The job: hold a motor and, directly above it, the bearing of the eccentric that it drives. Dimensions are in mm from the motor's axis and mounting face.
- Motor: flange 80 square below, pilot 50 x 2, four M5 threads on a 94 circle at 45°. Its shaft fits in the eccentric, which should settle where the motor sits.
- Bearing: double-row 3204, 47 outside and 20.6 high, with its underside 6.4 above the motor's face. The load travels round its outer ring.
- Four pillars below at (±30, ±55), with M6 threads.
- A counterweight of 48 radius turns overhead, 34 above the motor's face.
- The bearing passes on up to 380 N sideways and 56 N m of tilt at 2,500 rpm.
- Build 1,200 a year.

The tilting load calls for a thick block, and the bearing's stack sets how thick: 6.4 mm below it, 20.6 of bearing and 5 above for a circlip, 32 mm in all. I saw 130 mm lengths from 80 mm wide S235 bar and mill them.

Because the load runs round the outer ring, that ring must be tight. The seat is bored to 46.98 mm and ends on a shoulder with a 41 mm eye. The circlip's groove is cut in the same set-up, and the seat is masked when the block is zinc plated.

The counterweight passes 2 mm above the plate and sweeps over the motor's screws. Their heads therefore sink into recesses 6 mm deep. The pillars' screws lie outside the sweep and may stand proud.

The recess for the motor's pilot is 51 mm wide, 1 mm over size, and the screw holes are 5.5 mm. So the shaft, not the pilot, centres the motor.

CAD program (OpenSCAD, mm):

```openscad
// Motor plate.

$fn = 96;

MOTOR_PILOT = 50;
MOTOR_PCD = 94;
MOTOR_SCREWS = [for (a = [45:90:315]) MOTOR_PCD / 2 * [cos(a), sin(a)]];
PILLARS = [for (x = [-30, 30], y = [-55, 55]) [x, y]];
MOUNT = [80, 130, 32];
MOUNT_EYE = 41;
PILOT_RECESS = [MOTOR_PILOT + 1, 2.5];  // diameter, depth
HEAD_RECESS = [10, 6];                  // diameter, depth
MAIN_DOWN = 5;
MAIN_D = 47;
MAIN_T = 20.6;
MAIN_SEAT = MAIN_D - 0.02;
BORE_GROOVE = [49.5, 1.85];             // diameter, width
CLEAR_M5 = 5.5;
CLEAR_M6 = 6.6;

top = MOUNT[2];
seat = top - MAIN_DOWN;
eps = 0.01;

module through_hole(d) {
    translate([0, 0, -eps])
        cylinder(d = d, h = top + 2 * eps);
}

module counterbore_hole(d, bore_d, depth) {
    through_hole(d);
    translate([0, 0, top - depth])
        cylinder(d = bore_d, h = depth + eps);
}

module plate() {
    difference() {
        translate([-MOUNT[0] / 2, -MOUNT[1] / 2, 0])
            cube(MOUNT);

        counterbore_hole(MOUNT_EYE, MAIN_SEAT, MAIN_DOWN + MAIN_T);
        for (p = MOTOR_SCREWS)
            translate(p)
                counterbore_hole(CLEAR_M5, HEAD_RECESS[0], HEAD_RECESS[1]);
        for (p = PILLARS)
            translate(p)
                through_hole(CLEAR_M6);

        translate([0, 0, seat])
            cylinder(d = BORE_GROOVE[0], h = BORE_GROOVE[1]);
        translate([0, 0, -eps])
            cylinder(d = PILOT_RECESS[0], h = PILOT_RECESS[1] + eps);
    }
}

plate();
```
